A removable animatronic head is built on this piece, which meets a 90 mm square flange on the neck through four M8 bolts, 60 apart across and 56 apart in height, and two 6 mm dowels 34 above and below centre. On its front, from the same centre, a bent 18 mm snout tube has its two ends 90 to each side and 19 up, two 4 mm cheek plates, 80 high, have their inner faces 110 to each side, and an M12 cable connector with an 18 mm hexagon sits 66 to the left at centre height. The head and a hand on the snout bend the joint with 120 Nm, mostly through the tube, and an overpulled jaw lands on the lower edge, 50 below centre and about 23 left, with 650 N; the yearly need is 20.

All these neighbours meet one plane, so a flat plate does the job: 240 × 100 × 6 in S235, laser-cut. The cheeks' outer faces lie 114 from centre, and the half width of 120 leaves 6 mm for their welds. The height puts the lower edge where the jaw lands.

Between the neck flange and each end of the snout tube the plate is twisted by half the moment, 60 Nm. On the left the 12 mm connector hole leaves 88 of the 100 mm height, and 3 × 60,000 / (88 × 6²) gives 57 MPa of shear, well inside S235.

The dowels sit tight in the neck, so the holes here are drilled 6.2: the head slips on and off but still finds its place. The bolts get 9 mm holes. The connector's hole is tapped M12 × 1, so it needs no nut. At 66 mm out, its 18 mm plug also clears the edge of the neck flange by 12 mm. Corners are rounded by 8 mm.

The model, in CadQuery:

```python
"""Bulkhead. From its centre, x points to the head's left and y up; its back lies on z = 0."""

import cadquery as cq

SIDES = {1: "Left", -1: "Right"}
SKULL_BOLTS = (60, 56)
BULKHEAD = (240, 100, 6)
DOWEL, DOWELS_APART, LID_SOCKET_X = (6, 12), 68, 66  # two dowels locate the skull, and the lids' cable plugs into its bulkhead
PLUG_THREAD = (12, 10)
THREADS = {8: {"clear": 9}}

DOWEL_SPOTS = [(0, side * DOWELS_APART / 2) for side in SIDES]
DOWEL_LOOSE = DOWEL[0] + 0.2


def bolt_plate(width, height, thickness):
    return (
        cq.Workplane("XY")
        .box(width, height, thickness, centered=(True, True, False))
        .edges("|Z").fillet(8)
        .faces(">Z").workplane(origin=(0, 0, 0))
        .rarray(*SKULL_BOLTS, 2, 2).hole(THREADS[8]["clear"])
    )


result = (
    bolt_plate(*BULKHEAD)
    .pushPoints(DOWEL_SPOTS).hole(DOWEL_LOOSE)
    .pushPoints([(LID_SOCKET_X, 0)]).hole(PLUG_THREAD[0])
)
```
